A swinging table leg turns on an upright pin, dropped in from above through 12 mm holes in two 5 mm steel plates whose outer faces are 72.5 mm apart. Between the plates, the leg's arm runs on two plastic bushes of 12 mm bore, 15 mm long, with their middles 46 mm apart, and tries to tilt the pin with up to 150 N m. The table top then closes over the upper plate, leaving a recess 20 mm across and 3.5 mm deep, while below the lower plate people's knees need the room; 4,000 pins are needed a year for dry and damp rooms.

The pin must locate in both plates, turn freely and be unable to drop through. I turn it from free-cutting steel bar and plate it with zinc.

The holes and bushes are stock 12 mm sizes, so the clearance comes off the pin, at 11.95 mm. A head 16 mm across and 3 mm high rests on the upper plate with 0.5 mm to spare under the top, which keeps the pin in without a clip.

The shank is 73.5 mm long. Its last 1 mm is a chamfer that leads it through the bushes and is all that shows below the lower plate.

The plates' centres are 67.5 mm apart, so each pushes with 2.2 kN, up to 11.5 mm from the middle of the nearest bush. That bends the pin by about 25 N m, or 150 MPa, which drawn steel bar carries.

The part in CadQuery (millimetres):

```python
"""Pivot pin."""

import cadquery as cq

RAIL_DEPTH = 62  # below the legs' tops
GATE_GAP = 3  # over a leg
PLAY_UNDER = 1.5
BUSH_BORE = 12
BUSH_T = 1
PIN_PLAY, PIN_HEAD, PIN_HEAD_H, PIN_CHAMFER = 0.05, 16, 3, 1
SHEET_T = 5
BRACKET_H = GATE_GAP + RAIL_DEPTH + BUSH_T + PLAY_UNDER + SHEET_T
PIVOT_D, PIVOT_L = BUSH_BORE - PIN_PLAY, BRACKET_H + PIN_CHAMFER

pin = (
    cq.Workplane("XY")
    .circle(PIVOT_D / 2)
    .extrude(-PIVOT_L)
    .faces("<Z")
    .edges()
    .chamfer(PIN_CHAMFER)
)
head = cq.Workplane("XY").circle(PIN_HEAD / 2).extrude(PIN_HEAD_H)

result = pin.union(head)
```
